- Purpose: the bone of a small robot's upper arm. It joins the servo that lifts the arm sideways to the elbow servo below it.
- Datum: the upper servo's axis, along y (rearward); x across, z up.
- Upper servo: sides at x ±14.25, lower end at z -35.25. M2.5 threads, 3 mm of screw at most, in both sides at y ±6, z -4 and -28.
- Elbow servo: its axis runs along x at y -19, z -67. Its flat top is at z -52.75, with M2.5 threads at x ±6, y -15 and 9.
- Load: the upper servo stalls at 2.7 N m while the elbow is held.
- A cover surrounds the arm. Its inside is 17.4 mm from the middle at the narrowest, screw heads included.
- Two per robot, 50 a year.

The elbow servo offers a flat top and the upper one two flat sides, so a U-shaped bracket meets all three faces. It is laser-cut and folded from 1.5 mm 5052 aluminium. With button heads of 1.4 mm it reaches x ±17.2, inside the cover.

The web is 34 mm long, to span the elbow servo's screws. The cheeks taper to 21 mm beside the upper servo. Between that servo's end and the web there is 16 mm of free height. The U is 53 mm deep and only 28.5 mm wide inside, so its second cheek has to be closed over a mandrel.

At stall the elbow pushes sideways with 2.7 / 0.067 = 40 N, or 20 N a cheek. Bending over the 23 mm below the lowest screws gives about 230 N mm. At that row, less its two holes, this is 40 MPa, about a fifth of the sheet's yield.

CAD program (build123d, mm):

```python
"""Upper arm link. Joins the shoulder roll servo to the elbow servo."""

import math
from build123d import *

ELBOW = (-19, -67)
THIN_SHEET = 1.5
M25_CLEAR = 2.8
SERVO_HALF = 14.25
SIDE_ROWS = (4, 28)
HOLE_HALF = 6
LINK_WEB = (-20, 14)
X, Y, Z = Vector(1, 0, 0), Vector(0, 1, 0), Vector(0, 0, 1)
SKETCH_PLANES = {"x": (Plane.YZ, X), "y": (Plane.XZ, Y), "z": (Plane.XY, Z)}
FAR = 200


def outline(corners, inset=0):
    """A polygon of (u, v) or (u, v, corner radius), moved inward by inset."""
    spots = [Vector(*corner[:2]) for corner in corners]
    hand = math.copysign(1, sum(a.cross(b).Z for a, b in zip(spots, spots[1:] + spots[:1])))
    ends, edges = [], []
    for k, corner in enumerate(corners):
        a, b = (spots[k] - spots[k - 1]).normalized(), (spots[(k + 1) % len(spots)] - spots[k]).normalized()
        turn = math.atan2(a.cross(b).Z, a.dot(b))
        spot = spots[k] + (Z * hand).cross(a + b) * (inset / (1 + a.dot(b)))
        radius = max(corner[2] - inset * math.copysign(1, turn * hand), 0) if corner[2:] else 0
        run = radius * math.tan(abs(turn) / 2)
        ends.append((spot - a * run, spot + b * run))
        if run > 1e-6:
            edges.append(Edge.make_tangent_arc(ends[-1][0], a, ends[-1][1]))
    edges += [Edge.make_line(p[1], q[0]) for p, q in zip(ends, ends[1:] + ends[:1]) if (p[1] - q[0]).length > 1e-6]
    face = Face(Wire(edges))
    return face if face.normal_at().Z > 0 else -face


def discs(d, spots=((0, 0),)):
    with BuildSketch() as sketch:
        with Locations(*spots):
            Circle(d / 2)
    return sketch.sketch


def u_section(first, second, web, tip, t, swap=False):
    """A folded U: legs whose inner faces lie at u = first and second, from the web's outer face at v = web to v = tip."""
    inner = web + math.copysign(t, tip - web)
    corners = [(first - t, tip, 0), (first - t, web, 2 * t), (second + t, web, 2 * t), (second + t, tip, 0),
               (second, tip, 0), (second, inner, t), (first, inner, t), (first, tip, 0)]
    return outline([(v, u, r) if swap else (u, v, r) for u, v, r in corners])


def pad(sketch, axis, start, end, mode=Mode.ADD, at=Pos()):
    """Extrudes a sketch along x (drawn in y, z), y (drawn in x, z) or z (drawn in x, y)."""
    plane, way = SKETCH_PLANES[axis]
    extrude(at * Pos(way * start) * plane.location * sketch, abs(end - start), dir=turned(at, way * math.copysign(1, end - start)), mode=mode)


def cut(sketch, axis, start=-FAR, end=FAR, at=Pos()):
    pad(sketch, axis, start, end, Mode.SUBTRACT, at)


def trim(sketch, axis, start=-FAR, end=FAR):
    pad(sketch, axis, start, end, Mode.INTERSECT)


def turned(place, way):
    return (place * Pos(way)).position - place.position


def link_screws():
    return [(x, ELBOW[0] + row) for x in (-HOLE_HALF, HOLE_HALF) for row in SIDE_ROWS]


web, (front, back) = ELBOW[1] + SERVO_HALF, LINK_WEB
with BuildPart() as link:
    pad(u_section(-SERVO_HALF, SERVO_HALF, web, 1, THIN_SHEET), "y", front, back)
    trim(outline([(front, web), (front, web + 8, 3), (-10.5, -30, 10), (-10.5, 0.5, 3), (10.5, 0.5, 3), (10.5, -30, 10), (back, web + 8, 3), (back, web)]), "x")
    cut(discs(M25_CLEAR, [(y, -row) for y in (-HOLE_HALF, HOLE_HALF) for row in SIDE_ROWS]), "x")
    cut(discs(M25_CLEAR, link_screws()), "z", -FAR, web + THIN_SHEET)

result = link.part
```
